- Cradles a patient's right foot so that a powered ankle can tilt it. The toes may overhang in front.
- Datum: the ankle axis and the foot's centre line.
- A flat metal tongue carries the sole, 68 mm below the axis. At the ball, 105 mm ahead, it reaches 22 mm inward and 24 outward. 700 N may stand on it.
- The ankle lever's inner face is 47 mm outward. Two M6 screws join it: 26 mm behind and 30 below the axis, over an 11 mm spacer 24 across; and 26 ahead and 31 below, against an 8 mm metal upright. Nuts with 12 mm barrels come from inside.
- A 25 mm band crosses the instep at 45 degrees and closes behind the heel. A 40 mm band holds the forefoot and passes under the tongue.
- A calf shell comes down behind the heel, so stay below the ankle axis there.
- Smooth inside, wiped daily. Two a year.

Metal carries the weight, so the shell only has to locate the foot and be kind to it. I form 4 mm polypropylene hot over a last, which suits two a year, and trim it on the router.

The last has to come out upward. The walls lean out by 2 degrees, and the sole meets them in a round, 12 mm on the inside, that also leaves no corner to clean. The two screw seats are flats on the outer wall, 36 and 39 mm from the centre line. They run upward into a ramp, so they don't lock the last in.

The heel cup is 66 mm high, just under the ankle axis. Its rim drops to 8 mm by about 86 mm ahead, so the foot slides in from the front and long toes lie over the edge. A plain level cut leaves a sharp corner of 60 degrees on the outside there, so both edges of the rim get a 1.5 mm round, all the way along. On the outer wall, from 47 mm ahead of the ankle axis to 46 behind it, the flats of the screw seats step the rim. There I work the round by hand with a scraper, and the program leaves the edges square.

The instep band uses a slanted slot, 27 x 4 mm, in each wall near the heel. The forefoot band goes down through two 42 x 4 mm slots in the sole, 105 mm ahead.

CAD program (CadQuery, mm):

```python
"""Right foot shell, drawn as a left one and mirrored at the end.

The origin lies on the foot's centre line at the sole's underside, 68 below the ankle axis. The toes point to -y, and outward is -x.
"""

import math
import cadquery as cq

PLATE = 8
SHIM = 1
THIGH_X = 164                      # from here to LEVER_X: inner faces of the leg's plates, outward from the wearer's middle
OUTER_X = THIGH_X + PLATE + SHIM   # hip bracket and shank link
STRIP_T = 4
CHANNEL = 1
SHANK_STRIP_X = OUTER_X - STRIP_T
ANKLE_T = 2 * PLATE
ANKLE_X = SHANK_STRIP_X + CHANNEL - ANKLE_T   # ankle link
LEVER_X = ANKLE_X - SHIM - PLATE   # the ankle lever, which this shell is screwed to
LEAD_IN = 0.5
FOOT_WALL = 4
FOOT_BOSS = (14, 45, 9)
RAMP, SPACER_D = 1.3, 24
BARREL_HOLE = 12.2
FOOT_AXIS, SOLE = 98, 68
STIRRUP_T = 8
FOOT_SEATS = [(26, -30, 11, 20), (-26, -31, STIRRUP_T, 20)]               # from the ankle axis
FOOT_PLAN = [(0, 32, 34), (4, -149, 39), (16, -110, 46), (135, -22, -100)]   # heel, toes, ball and the waist outside
FOOT_ROUND, FOOT_DRAFT, FOOT_HIGH = 16, 2, 90
FOOT_RIM = [(70, 66, 0), (0, 66, 60), (-38, 50, 30), (-72, 8, 30), (-200, 8, 0)]   # y, z from the sole
RIM_ROUND = 1.5                    # on both edges of the rim
# Beside the screw seats the flats step the rim. It is drawn square there, and gets the same round by hand
SEAT_ZONE = [(-80, 66), (-36, 30), (46, 30), (46, 100), (-80, 100)]   # y, z from the sole
INSTEP_SLOT, INSTEP_AT, INSTEP_SLANT = (27, 4), (40, 23), 45
BALL_SLOTS = [(-25, -105), (45, -105)]
BAND_SLOT = (42, 4)


def belt(workplane, circles):
    """The outline of a belt round circles (x, y, r), counter-clockwise; it passes inside those with a negative r."""
    runs = []
    for (x0, y0, r0), (x1, y1, r1) in zip(circles, circles[1:] + circles[:1]):
        way = math.atan2(y1 - y0, x1 - x0) + math.asin(max(-1, min(1, (r0 - r1) / math.hypot(x1 - x0, y1 - y0))))
        out = cq.Vector(math.sin(way), -math.cos(way))
        runs.append((cq.Vector(x0, y0) + out * r0, cq.Vector(x1, y1) + out * r1))
    outline = workplane.moveTo(runs[0][0].x, runs[0][0].y)
    for (_, b), (c, _) in zip(runs, runs[1:] + runs[:1]):
        outline = outline.lineTo(b.x, b.y)
        if (c - b).Length > 1e-5:
            outline = outline.tangentArcPoint((c.x, c.y), relative=False)
    return outline.close()


def rounded(workplane, corners):
    """The outline through corners (x, y, radius), counter-clockwise."""
    circles = []
    for k, (x, y, r) in enumerate(corners):
        p = cq.Vector(x, y)
        a, b = ((cq.Vector(*corners[i % len(corners)][:2]) - p).normalized() for i in (k - 1, k + 1))
        centre = p + (a + b) * (r / a.cross(b).Length) if r else p
        circles.append((centre.x, centre.y, math.copysign(r, b.cross(a).z)))
    return belt(workplane, circles)


def foot_boss(x, y, z, grow):
    """A flat for a spacer, facing +x. It fades out upward in a drafted ramp, so that the shell leaves its last."""
    radius, flank, depth = FOOT_BOSS
    top, spread, r = x + grow, math.tan(math.radians(flank)), radius + grow * math.tan(math.radians(45 - flank / 2))

    def rim(below):
        circles = [(y, z + up, r + below * spread + up * math.sin(math.radians(FOOT_DRAFT))) for up in (0, FOOT_HIGH - z)]
        return belt(cq.Workplane("YZ", origin=(top - below, 0, 0)), circles).val()

    rim_z = z + SPACER_D / 2 - LEAD_IN
    ramp = [(top, z - 50), (top, rim_z), (top + 200 * math.tan(math.radians(RAMP)), rim_z + 200), (top + 20, rim_z + 200), (top + 20, z - 50)]
    boss = cq.Workplane(obj=cq.Solid.makeLoft([rim(-3), rim(depth)], True))
    return boss.cut(cq.Workplane("XZ").polyline(ramp).close().extrude(100, both=True))


def foot_cast(grow):
    """The last: drafted walls on a flat sole with a round edge."""
    flare = grow + (FOOT_HIGH - FOOT_ROUND) * math.tan(math.radians(FOOT_DRAFT))
    top = cq.Workplane(cq.Plane(origin=(0, 0, FOOT_HIGH), xDir=(1, 0, 0), normal=(0, 0, -1)))
    last = (
        belt(top, [(x, -y, r + flare) for x, y, r in reversed(FOOT_PLAN)])
        .extrude(FOOT_HIGH + grow, taper=FOOT_DRAFT)
        .faces("<Z")
        .edges()
        .fillet(FOOT_ROUND + grow)
    )
    for y, z, spacer, _ in FOOT_SEATS:
        last = last.union(foot_boss(LEVER_X - spacer - FOOT_AXIS, y, z + SOLE, grow))
    return last


def foot_side_view():
    return rounded(cq.Workplane("YZ"), FOOT_RIM + [(FOOT_RIM[-1][0], -5, 0), (FOOT_RIM[0][0], -5, 0)])


def rim_edges(shell):
    """The rim's outer and inner edges: they lie on the side view's outline, and don't run straight across the wall."""
    outline = foot_side_view().val()

    def on_outline(edge):
        middle = edge.positionAt(0.5)
        return outline.distance(cq.Vertex.makeVertex(0, middle.y, middle.z)) < 0.01

    return shell.edges("not |X").filter(on_outline)


def foot_shell():
    shell = (
        foot_cast(0)
        .cut(foot_cast(-FOOT_WALL))
        .intersect(foot_side_view().extrude(100, both=True))
    )
    # The wall with the seats is set aside while the rest of the rim is rounded.
    zone = cq.Workplane("YZ").polyline(SEAT_ZONE).close().extrude(100)
    seat_wall = shell.intersect(zone)
    shell = rim_edges(shell.cut(zone)).fillet(RIM_ROUND).union(seat_wall)

    seat_holes = (
        cq.Workplane("YZ", origin=(20, 0, SOLE))
        .pushPoints([(y, z) for y, z, _, _ in FOOT_SEATS])
        .circle(BARREL_HOLE / 2)
        .extrude(80)
    )
    instep_slots = (
        cq.Workplane("YZ")
        .center(*INSTEP_AT)
        .slot2D(*INSTEP_SLOT, INSTEP_SLANT)
        .extrude(60, both=True)
    )
    ball_slots = (
        cq.Workplane("XY")
        .pushPoints(BALL_SLOTS)
        .slot2D(*BAND_SLOT, 90)
        .extrude(FOOT_ROUND)
    )
    return shell.cut(seat_holes).cut(instep_slots).cut(ball_slots)


result = foot_shell().mirror("YZ")
```
